- Holds a sheet fender level beside a robot's sloping flank. There are three on each side, and two of the three also carry a camera mast.
- Datum: x outward from the robot's middle, z up from the ground.
- Flank: a flat 4 mm cover that can be screwed through from inside. Its outer face rises inward at 50 degrees from x 188, z 340 to z 432.
- Fender: underside at z 425.5, from x 140 to 269, 2.5 mm thick. Two M4 screws come from above at x 190 and 220, through the mast's foot where there is one.
- Tyre: starts at x 212.5 and reaches z 380.
- Load: mast and camera weigh about 2 kg on two brackets, and on the right a survey meter of 1.9 kg bears almost wholly on the third; allow 3 g downward for bumps.
- Rain and mud.
- 36 a year.

The fender needs a level edge and the hull offers a slope, so the bracket is a flat wedge stood on edge. Its long side lies on the flank for 68 mm, and its top runs level under the fender as far as x 232, past the outer M4 screw.

The load is small: 60 N on a plate nearly 40 mm deep gives under 1 MPa. Threads decide the 10 mm thickness. All screws go into the edges, and an M5 hole there leaves 2.5 mm on each side.

Two M5 screws come from inside the flank, where water and fingers don't reach them. The underside climbs outward, and passes the tyre's inner edge more than 17 mm above its top.

Cut by laser from 6061 plate, the outline costs nothing extra. A jig then guides the edge holes, and the same part turned round serves the other side.

CAD program (FreeCAD, mm):

```python
"""Fender bracket. Drawn in place on the right flank, about y = 0."""

import math
import FreeCAD as App
import Part
from FreeCAD import Vector

DOWN = Vector(0, 0, -1)
PITCH = {2.5: 0.45, 3: 0.5, 4: 0.7, 5: 0.8, 6: 1, 8: 1.25, 10: 1.5, 12: 1.75}


def sin(degrees):
    return math.sin(math.radians(degrees))


def cos(degrees):
    return math.cos(math.radians(degrees))


HULL_X = 188
FRAME_T = 10
FLANK_T = 4
FLANK_Z = 340
FLANK_ANGLE = 50
FLANK_W = 120
SHEET_T = 2.5
FENDER_Z = 428
MAST_X = 205
FLANK_UPHILL = Vector(-cos(FLANK_ANGLE), 0, sin(FLANK_ANGLE))
FLANK_OUT = Vector(sin(FLANK_ANGLE), 0, cos(FLANK_ANGLE))


def flank_point(down, lift=0):
    """A point so far down the slope from the flank cover's upper edge, in the hull's frame."""
    return Vector(HULL_X, 0, FLANK_Z) + FLANK_UPHILL * (FLANK_W - down) + FLANK_OUT * lift


# size, length, seats, way
BRACKET_SCREWS = (5, 12, [flank_point(down, -FLANK_T) for down in (44, 70)], FLANK_OUT)
FENDER_SCREWS = (4, 12, [Vector(MAST_X + x, 0, FENDER_Z) for x in (-15, 15)], DOWN)


def slab(corners, thickness):
    """Extrudes an outline through (x, z) or (x, z, corner radius), centred on y = 0."""
    points = [Vector(corner[0], -thickness / 2, corner[1]) for corner in corners]
    body = Part.Face(Part.makePolygon(points + points[:1])).extrude(Vector(0, thickness, 0))
    for x, z, radius in [corner for corner in corners if len(corner) > 2]:
        middle = Vector(x, 0, z)
        body = body.makeFillet(radius, [e for e in body.Edges if e.CenterOfMass.distanceToPoint(middle) < 0.001])
    return body


def tap(body, *sets):
    """Tapped holes: blind, with room under the tip and the core hole drilled on."""
    for size, length, seats, way in sets:
        pitch = PITCH[size]
        for seat in seats:
            body = body.cut(Part.makeCylinder(size / 2, length + 2 * pitch, seat, way))
            body = body.cut(Part.makeCylinder((size - pitch) / 2, length + 4 * pitch, seat, way))
    return body


top, toe, under = flank_point(16), flank_point(84), FENDER_Z - SHEET_T
bracket = slab([(top.x, top.z), (toe.x, toe.z), (186, 386, 10), (232, 406, 4), (232, under), (top.x, under, 2)], FRAME_T)
bracket = tap(bracket, BRACKET_SCREWS, FENDER_SCREWS)

result = bracket
Part.show(result)
```
